Two lithium pouch cells in a toy's battery box must be shut in between a pair of equal trays, the upper one turned over; 60,000 trays are needed a year. From the box's centre, the cells are 42 x 25 mm, centred at x = 0.5, and their stack is 18 mm high with tape and a pad for swelling. Their leads leave at the -x end, beside the middle. Below lie open pin sockets, through which a child may push something. They are 8 mm wide outside, with 4.9 mm holes, centred at x = -20, -4, 12 and 28, and their tops are 0.9 mm under the lower tray's plate. That plate is welded onto three cross ribs of the box, 1 mm thick, at x = -12, 4 and 19. Above, a board carries solder tails up to 0.8 mm long, and its underside is 1.1 mm from the upper tray. The tray must pass a pillar up to 7.4 mm wide that begins at x = 23.3, its mirror image at the -x end, and ribs up to 1.3 mm thick at x = ±8 that reach in from the long walls to y = ±12.9. The inside of the box is 29.2 mm wide at its narrowest there.

A pouch cell must meet neither a poked-in wire nor a solder tail, so each tray is a closed ABS plate, 1.2 mm thick. It measures 53.1 x 28.4 mm and overlaps the cells on all sides. But its -x end reaches only 0.3 mm past the holes of the sockets at x = -20. A straight 0.5 mm wire, leaned as far as the hole allows, still meets the plate; a thinner one that bends can slip round its end to the leads. The box must get a rib across it there, from x = -23 to -24 and as high as the lower plate's upper face, to shut that way.

End stops keep the cells in place, 42.6 mm apart for a 42 mm cell. They are 9 mm high, half the stack. When the second tray is turned over, stop stands on stop, and a press on the plates' +x ends passes through them and not through the cells. At the -x end the lower plate reaches 9 mm past its last cross rib to the stop, and gives about 0.08 mm for each newton, so the upper one comes down on the pad and the cells. Between the stops the plate is no bridge: over 42.6 mm it bends about 0.2 mm for each newton, onto the pad and the cells. In both places the box's own walls must carry a press. The stop at the +x end is as wide as the cell. The other is only 7 mm wide, so the leads can pass beside it.

Notches clear the pillar at the +x end and the four ribs, and those ribs locate the tray. The plate ends 0.5 mm short of the other pillar. On the outer face are three cross ribs, 1 mm high. On the upper tray they fill the gap to the board and hold it off the tails. On the lower one they hang free between the sockets and the box's cross ribs.

The tray is injection moulded from one simple two-part mould, gated on a long edge.

The model, in build123d:

```python
"""Cell tray. Two of these shut the cells in, wall on wall. The lower one is welded over the pin sockets, so nothing pushed into them reaches a cell.
The upper one lies between the cells and the solder tails, its ribs against the board."""

from build123d import *

U = 8  # hole grid
DRAFT = 0.6
BOARD_Z = 29.4
BOARD_LONG = 61
BOARD_WIDE = 28.4
SCREW_X = 27
RIB_X = U
BED = 7.9
CELL_X, CELL_LONG, CELL_WIDE, CELL_THICK, TAPE, FOAM_PAD = 0.5, 42, 25, 8, 0.5, 1.5  # the pad leaves the cells room to swell
TRAY, TRAY_RIBS, STACK = 1.2, (-14.2, 2, 21.3), 2 * CELL_THICK + TAPE + FOAM_PAD
DOWN = (Align.CENTER, Align.CENTER, Align.MAX)

stop, wall = CELL_LONG / 2 + 0.3, 1.1
front, back = CELL_X - stop - 2, BOARD_LONG / 2 - 0.2
with BuildPart() as tray:
    with BuildSketch():
        with Locations(((front + back) / 2, 0)):
            RectangleRounded(back - front, BOARD_WIDE, 1)
        with Locations((SCREW_X + U, 0)):  # round the screw pillar
            SlotCenterToCenter(2 * U, 7.8, mode=Mode.SUBTRACT)
        with GridLocations(2 * RIB_X, BOARD_WIDE, 2, 2):  # round the base's ribs, which locate it
            Rectangle(1.5, BOARD_WIDE - CELL_WIDE - 0.6, mode=Mode.SUBTRACT)
    extrude(amount=TRAY)
    with BuildSketch(Plane.XY.offset(TRAY)):  # end stops; the leads pass beside the narrow one
        for way, wide in ((1, CELL_WIDE), (-1, 7)):
            with Locations((CELL_X + way * (stop + wall / 2), 0)):
                Rectangle(wall, wide)
    extrude(amount=STACK / 2, taper=DRAFT)
    with Locations(*[(x, 0) for x in TRAY_RIBS]):
        Box(0.9, BOARD_WIDE - 1, BOARD_Z - 0.1 - BED - 2 * TRAY - STACK, align=DOWN)

result = tray.part
```
